This tube carries the springs of a hydraulic door closer and the oil round them. One end screws into the cylinder, the other takes an adjusting plug. Lengths run from the cylinder's inner stop face.

- Cylinder: M44 x 1.5 thread from 2.5 to 8.5 mm, then a 45 mm seal bore for a 41 x 2 O-ring, ending at 13.5 mm.
- A 38.07 mm piston with 0.3 mm edge chamfers must be stopped at 0.
- Plug: M40 x 1.5 from 119.5 to 125.5 mm, then a 40.9 mm land with a 37 x 2 O-ring; its 45 mm flange seats at 129.5 mm.
- Springs: 35.2 mm outside, up to 2.5 kN.
- Spring seat: 35.4 mm disc with two keys, 37.4 mm across and 6 mm wide, sliding between 85.2 and 119.2 mm without turning.
- Outside: 45 mm for a clip and saddles. A dial's 44.2 mm bead snaps in behind the plug's flange, over the last 2.5 mm.
- Oil at 120 bar; -35 to +49 °C; 200,000 a year.

The tube is a pressure vessel with a thread at each end, so I turn it from cold-drawn S355 tube and zinc plate it.

The 36 mm bore clears the springs by 0.4 mm all round. At the nose it opens only to 36.4 mm, so the rim catches the piston's 37.5 mm face and no separate stop is needed.

The outer seal groove, 41.8 mm in diameter and 3 mm wide, is also the thread's run-out. At the far end the tube is turned down to 44 mm for the dial's bead. That leaves the thinnest sealed wall, 1.5 mm over the 41 mm seal bore: 12 × 41 / (2 × 1.5) = 164 MPa, under half of yield.

Two keyways, 37.8 mm across and 6.6 mm wide, are broached from the open end down to 83.5 mm, 1.7 mm beyond the seat's travel. A 39 mm relief groove behind them lets the broach run out. The seal bore has a chamfered mouth so that the O-ring enters uncut.

CAD program (OpenSCAD, mm):

```openscad
// Spring tube. Its nose is narrower than the piston's face, and is the piston's stop.

$fn = 96;

PORT_THREAD = 44;
PORT_L = 8.5;
GROOVE_W = 3;
TUBE_D = 45;
TUBE_BORE = 36;
TUBE_L = 129.5;
TUBE_EDGE = 0.2;
PORT_GROOVE = 41.8;
PLUG_D = 44.9;
CAP_THREAD = 40;
CAP_THREAD_L = 6;
CAP_SEAL = 41;
CAP_IN = 10;
SNAP_D = 44;
SNAP_L = 2.5;
KEYWAYS = [37.8, 6.6];
KEYWAY_L = 46;
KEYWAY_RELIEF = 39;
LAND_L = 15;
eps = 0.01;

// The solid of revolution about z of an outline of [diameter, z].
module turned(outline) {
    rotate_extrude()
        polygon([for (p = outline) [p[0] / 2, p[1]]]);
}

// A chamfered thread, and the O-ring groove that is its relief.
function threaded_nose(thread, length, groove) =
    [[thread - 2, 0], [thread, 1], [thread, length], [groove, length], [groove, length + GROOVE_W]];

seal = TUBE_L - CAP_IN + CAP_THREAD_L;
thread = TUBE_L - CAP_IN;
keys = TUBE_L - KEYWAY_L;

module tube() {
    turned(concat(
        [[TUBE_BORE, TUBE_EDGE], [TUBE_BORE + 2 * TUBE_EDGE, 0]],
        threaded_nose(PORT_THREAD, PORT_L, PORT_GROOVE),
        [
            [PLUG_D, PORT_L + GROOVE_W], [PLUG_D, LAND_L], [TUBE_D, LAND_L],
            [TUBE_D, TUBE_L - SNAP_L], [SNAP_D, TUBE_L - SNAP_L], [SNAP_D, TUBE_L],
            [CAP_SEAL + 0.8, TUBE_L], [CAP_SEAL, TUBE_L - 0.8], [CAP_SEAL, seal], [CAP_THREAD, seal], [CAP_THREAD, thread],
            [CAP_THREAD + 0.4, thread], [CAP_THREAD + 0.4, thread - GROOVE_W], [TUBE_BORE, thread - GROOVE_W]
        ]
    ));
}

module relief() {
    translate([0, 0, keys - GROOVE_W])
        cylinder(d = KEYWAY_RELIEF, h = GROOVE_W);
}

module keyways() {
    translate([0, 0, keys - eps])
        linear_extrude(KEYWAY_L + eps)
            square(KEYWAYS, center = true);
}

difference() {
    tube();
    relief();
    keyways();
}
```
